This part is one upright, used on either side, of a ladder support under a sloping parcel conveyor; the support's joints must suit slopes of 6 to 15°, with legs cut to length for the slope ordered, here 9.2°, and it must let the machine down by 152 mm on site. From its M10 pivot bolt, 1,562 above the floor, a second M10 bolt swings 105 above, the bed's bearing face lies 150 above, a knee brace's M10 bolt 198 below, and 86 wide rungs have their tops 65 above and 329, 723 and 1,117 below; the boot round its foot is 103 wide inside, with a 6 thick sole and five 11 wide slots at 45°, 64 apart, the lowest 183 above the floor, each with 46 of bolt travel. It carries half of 3.03 m × 125 kg/m × 9.81, or 1.9 kN, in a dusty warehouse, and 600 are needed a year.

Height and tilt both have to be set on site with plain bolts, so the adjustment is cut into the leg. It is a channel of 4 mm S235, 102 × 45 and 1,525 long, laser-cut, folded, then welded to its rungs and powder-coated.

- **Height:** five slots, 64 apart, slant at 45° against those of the boot. Leg and boot slots cross at every height, but the crossing alone does not carry the load: the two slants push a loose bolt sideways, and the leg can then sink by about 59. Friction holds it: the boot's two M10 bolts, tightened to 20 kN each, grip with 2 × 20 × 0.15 = 6 kN against 1.9 kN. The machine must be propped before they are loosened.
- **Foot:** it ends 1,397 below the pivot, 165 above the floor. Lowered by 152, it still clears the boot's sole by 7.
- **Tilt:** an arc slot of radius 105 reaches 15° to both sides, because the bed leans the other way on the opposite leg.
- **Width:** 102 leaves 0.5 on each side in the boot.
- **Strength:** across a slanted slot, 1,900 N on about 650 mm² is only 3 MPa. The channel's depth is there for stiffness.

The part in build123d (millimetres):

```python
"""Middle leg."""

import math
from build123d import *

CLEAR = {4: 4.5, 5: 5.5, 6: 6.6, 8: 9, 10: 11, 12: 13.5, 16: 17.5}
SLOPE = 9.2
FOOT_HEIGHT = 1067  # bed top where the incline's length is counted from
ENTRY_HEIGHT = 1219
BED_10_L = 3048
BED_9_L = 2743
DRIVE_L = 1524
ENTRY_L = 2286
DRIVE_S = 305
BED_9_S = DRIVE_S + DRIVE_L
BED_10_S = (BED_9_S + BED_9_L, BED_9_S + BED_9_L + BED_10_L)
HEAD_S = BED_10_S[1] + BED_10_L
ENTRY_Y = 1400
TAIL_Y = ENTRY_Y + ENTRY_L
BED_X = 470
BED_D = 89
SEAT_X = 443
BED_10_ROLLER = 800
WALL_T = 2.5
WALL_X = BED_X + WALL_T
END_D = 170
END_SEATS = (155, 450)  # head plate under the head section, under the tail section
PLATE_TOP = -5
DRIVE_D = 410
DRIVE_SEATS = (200, 1250)
HITCH_Z = (900, ENTRY_HEIGHT + PLATE_TOP)
SLOPE_RANGE = (6, 15)
HITCH_SEAT = 1400
LEG_W, LEG_FLANGE, LEG_T = 102, 45, 4
LEG_X = WALL_X - LEG_T
LEG_TOP, LEG_CLAMP = 128, 105  # above the pivot bolt
HEAD_PIVOT = 150
LEG_TIES_X, LEG_TIES_Z = (430, 440, 450), (660, 120)  # holes for cable ties
SLOT_PITCH, SLOT_END, SLOTS, SLOT_TRAVEL, SLOT_SLANT = 64, 44, 5, 46, 45
HEAD_LEG_L, UPPER_LEG_L, MIDDLE_LEG_L, DRIVE_LEG_L, SHORT_LEG_L, TAIL_LEG_L = 2311, 1880, 1397, 584, 432, 737
BRACE_L = 1219
BRACE_PITCH = 38.1
BRACE_END = 15
BRACE_TOP = BRACE_END + BRACE_PITCH  # bolted by the second slot from the top and the fourth from the foot
BRACE_SPAN = BRACE_L - BRACE_TOP - BRACE_END - 3 * BRACE_PITCH
BRACE_Z = -135
BED_10_BRACE = BED_10_L - BED_10_ROLLER
BED_9_BRACE = 1719
STOP_Z = 560
STOP_SCREWS = 54
STOP_GLAND = (16, 16)
INCLINE = Pos(0, 0, FOOT_HEIGHT) * Rot(-SLOPE, 0, 0) * Rot(0, 0, 180)
LEVEL = Pos(0, 0, ENTRY_HEIGHT)


def on_incline(s, n):
    """The machine's y and z of a point s up the incline and n above its bed."""
    point = (INCLINE * Pos(0, s, n)).position
    return point.Y, point.Z


def folded(points, t, r=None):
    """Section of a sheet with one face on the line through points and its metal to the left; r is the inner radius."""
    r = r or t
    line = [Vector(*p) for p in points]
    ways = [(b - a).normalized() for a, b in zip(line, line[1:])]
    lefts = [Vector(-w.Y, w.X) for w in ways]
    other = [p + (a + b) * (t / (1 + a.dot(b))) for p, a, b in zip(line, [lefts[0], *lefts], [*lefts, lefts[-1]])]
    with BuildSketch() as section:
        Polygon(*line, *other[::-1], align=None)
        for k in range(1, len(line) - 1):
            turns_left = ways[k - 1].cross(ways[k]).Z > 0
            for corner, radius in ((line[k], r + t * turns_left), (other[k], r + t * (not turns_left))):
                fillet(section.vertices().sort_by_distance(corner)[0], radius)
    return section.sketch


def holes(points, d, travel=0, angle=0):
    """Round holes, or slots in which a bolt has that travel."""
    with BuildSketch() as pattern:
        with Locations(*points):
            if travel:
                SlotCenterToCenter(travel, d, rotation=angle)
            else:
                Circle(d / 2)
    return pattern.sketch


def arc_slot(centre, radius, start, sweep, d):
    with BuildSketch() as slot:
        with BuildLine(mode=Mode.PRIVATE):
            path = CenterArc(centre, radius, start, sweep)
        SlotArc(path, d)
    return slot.sketch


def side(x):
    """The upright plane along the belt at x; its sketches are in y and z."""
    return Plane.YZ.offset(x)


def across(y):
    """The upright plane across the belt at y; its sketches are in x and z, and it faces -Y."""
    return Plane.XZ.offset(-y)


def flat(z):
    return Plane.XY.offset(z)


def grid(centre, du, dv):
    return [(centre[0] + u, centre[1] + v) for u in sorted({-du / 2, du / 2}) for v in sorted({-dv / 2, dv / 2})]


SUPPORTS = {
    "head": (INCLINE * Pos(0, HEAD_S + END_SEATS[0], -END_D), "Head leg", HEAD_LEG_L),
    "upper": (INCLINE * Pos(0, BED_10_S[1], -BED_D), "Upper leg", UPPER_LEG_L),
    "middle": (INCLINE * Pos(0, BED_10_S[0], -BED_D), "Middle leg", MIDDLE_LEG_L),
    "drive": (INCLINE * Pos(0, DRIVE_S + DRIVE_SEATS[1], -DRIVE_D), "Drive leg", DRIVE_LEG_L),
    "short": (INCLINE * Pos(0, DRIVE_S + DRIVE_SEATS[0], -DRIVE_D), "Short leg", SHORT_LEG_L),
    "hitch": (Pos(0, HITCH_SEAT, HITCH_Z[0]), "Drive leg", DRIVE_LEG_L),
    "tail": (LEVEL * Pos(0, TAIL_Y + END_SEATS[1], -END_D), "Tail leg", TAIL_LEG_L),
}
PIVOTS = {name: (support[0] * Pos(0, 0, -HEAD_PIVOT)).position for name, support in SUPPORTS.items()}
BRACES = {"head": BED_10_S[1] + BED_10_BRACE, "middle": BED_9_S + BED_9_BRACE}


def brace_ends(support):
    """y and z of the bolts at the bed and at the leg."""
    y, z = on_incline(BRACES[support], BRACE_Z)
    leg_y = PIVOTS[support].Y
    return (y, z), (leg_y, z - math.sqrt(BRACE_SPAN**2 - (y - leg_y) ** 2))


def height_slots(first, step, angle, count=SLOTS):
    """Slanted slots; those of leg and boot cross at every height."""
    return holes([(0, first + k * step) for k in range(count)], CLEAR[10], SLOT_TRAVEL, angle)


length = MIDDLE_LEG_L
brace = "middle"
stop = False

half, toe = LEG_W / 2, LEG_X - LEG_FLANGE
cuts = [holes([(0, 0)], CLEAR[10]), arc_slot((0, 0), LEG_CLAMP, 90 - SLOPE_RANGE[1], 2 * SLOPE_RANGE[1], CLEAR[10]), height_slots(SLOT_END - length, SLOT_PITCH, -SLOT_SLANT)]
if brace:
    cuts.append(holes([(0, brace_ends(brace)[1][1] - PIVOTS[brace].Z)], CLEAR[10]))
with BuildPart() as upright:
    extrude(flat(-length) * folded([(toe, -half), (LEG_X, -half), (LEG_X, half), (toe, half)], LEG_T), length + LEG_TOP)
    for cut in cuts:
        extrude(side(LEG_X) * cut, 2 * LEG_T, both=True, mode=Mode.SUBTRACT)
    if stop:
        station = (SEAT_X, STOP_Z - PIVOTS["drive"].Z)
        extrude(across(half) * holes(grid(station, 0, STOP_SCREWS), CLEAR[4]), LEG_T, mode=Mode.SUBTRACT)
        extrude(across(half) * holes([station], CLEAR[STOP_GLAND[0]]), LEG_T, mode=Mode.SUBTRACT)
        extrude(across(-half) * holes([(x, LEG_TIES_Z[0] - PIVOTS["drive"].Z) for x in LEG_TIES_X], CLEAR[4]), -LEG_T, mode=Mode.SUBTRACT)

result = upright.part
```
